Housing between the gear case and the nose of a rod actuator, 140 mm from face to face. Two sister actuators need the same section at 90 and 123 mm.

- Datum: the screw axis.
- A bronze nut slides inside it and must not turn; the screw puts 0.9 N m on it. Three lobes reach 12.2 mm from the axis at −x, +y and −y. Those at −x and −y are 13.1 mm wide, centred on the axis; the one at +y runs from x = −6.55 to 7.3 mm. A cam on it reaches x = 13.8 mm, between y = −6.6 and −3.7.
- A switch board, 6 × 1.6 mm in section, stands at x = 9.2 to 15.2 mm, y = 5.2 to 6.8 mm, held only at its ends. The cam presses its switches towards +y.
- Both neighbours have three M3 clearance holes at (−9.7, ±9.7) and (9.7, −9.7), and pads reaching 12.25 mm from the axis at −x and ±y.
- Greased inside; hands and dust outside.
- 60 a year, with 60 of each sister length.

The section is the same all the way along and too deep to mill, and three lengths share it. That makes an extrusion in 6063-T6, sawn to 140 mm, the sensible choice for one cheap die.

Outside it is 31 × 28 mm with 1.6 mm walls. Three inner flats, 12.4 mm from the axis, guide the nut's lobes with 0.2 mm of clearance. The screw ports in the corners stand 0.15 mm off the lobes' sides and stop the nut turning: 0.9 N m at 11 mm is only 82 N. The same flats fit over the neighbours' pads, so both ends are centred without machining.

Three corners thicken into screw ports with a 2.5 mm core, tapped M3 for 9 mm at each end. Each port opens into the bore through a 1.2 mm slit, so the die needs one core and not four.

The fourth corner is the switch channel. A ledge there stands 0.1 mm behind the board's edge, so the board leans on it along its whole length when the cam presses a switch. The two outer corners on that side are slanted.

CAD program (build123d, mm):

```python
"""Wrist tube."""

import cmath
import math
from build123d import *

TUBE_X, TUBE_W, TUBE_SLANT, TUBE_R, TUBE_WALL = (-14, 17), 28, 6, 4, 1.6
PORT, PORT_BOSS, PORT_D, PORT_SLIT, PORT_TAP_L = 9.7, 3, 2.5, 1.2, 9
PORTS = [(-PORT, -PORT), (-PORT, PORT), (PORT, -PORT)]
TUBE_L = {"Shoulder": 90, "Elbow": 123, "Wrist": 140}
STRIP_Y = 6.8
LEDGE_X, LEDGE_GAP = 13.8, 0.1  # the strip leans on a ledge of the tube when a switch is pressed


def heading(a, b):
    return math.degrees(cmath.phase(b - a))


def level(z):
    return Plane.XY.offset(z)


def bore(plane, places, d, depth, lead=0.0, through=False):
    """Cutters for holes that go down from a plane, with a lead-in at the mouth, and at the far end if they go through."""
    r = d / 2
    wall = [(r + lead, 0), (r, -lead)] if lead else [(r, 0)]
    wall += [(r, lead - depth), (r + lead, -depth)] if through and lead else [(r, -depth)]
    with BuildPart(mode=Mode.PRIVATE) as cutter:
        with BuildSketch(Plane.XZ):
            Polygon((0, 0), *wall, (0, -depth), align=None)
        revolve(axis=Axis.Z)
    return [plane.location * Pos(p) * cutter.part for p in places]


def under(z):
    """The plane at z, seen from below; its places are given by flip()."""
    return Plane((0, 0, z), x_dir=(1, 0, 0), z_dir=(0, 0, -1))


def flip(places):
    return [(x, -y) for x, y in places]


def tube_outline(grow=0.0):
    x0, x1, y = TUBE_X[0] - grow, TUBE_X[1] + grow, TUBE_W / 2 + grow
    slant = TUBE_SLANT + grow * (2 - math.sqrt(2))
    with BuildSketch(mode=Mode.PRIVATE) as outline:
        Polygon((x0, -y), (x1 - slant, -y), (x1, slant - y), (x1, y - slant), (x1 - slant, y), (x0, y), align=None)
        fillet(outline.vertices(), TUBE_R + grow)
    return outline.sketch


def tube_inside():
    """The nut's way, the switch channel with its ledge, and three open screw ports."""
    with BuildSketch(mode=Mode.PRIVATE) as inside:
        add(tube_outline(-TUBE_WALL))
        with Locations((LEDGE_X, STRIP_Y + LEDGE_GAP)):
            Rectangle(TUBE_SLANT, TUBE_SLANT, align=(Align.MIN, Align.MIN), mode=Mode.SUBTRACT)
        for x, y in PORTS:
            with Locations((x + math.copysign(PORT_BOSS, x), y + math.copysign(PORT_BOSS, y))):
                RectangleRounded(4 * PORT_BOSS, 4 * PORT_BOSS, PORT_BOSS, mode=Mode.SUBTRACT)
        for x, y in PORTS:
            with Locations((x, y)):
                Circle(PORT_D / 2)
                Rectangle(PORT_BOSS + 1, PORT_SLIT, rotation=heading(complex(x, y), 0), align=(Align.MIN, Align.CENTER))
    return inside.sketch


axis = "Wrist"

length = TUBE_L[axis]
with BuildPart() as tube:
    with BuildSketch():
        add(tube_outline())
        add(tube_inside(), mode=Mode.SUBTRACT)
    extrude(amount=length)
    add(bore(under(0), flip(PORTS), 3, PORT_TAP_L) + bore(level(length), PORTS, 3, PORT_TAP_L), mode=Mode.SUBTRACT)

result = tube.part
```
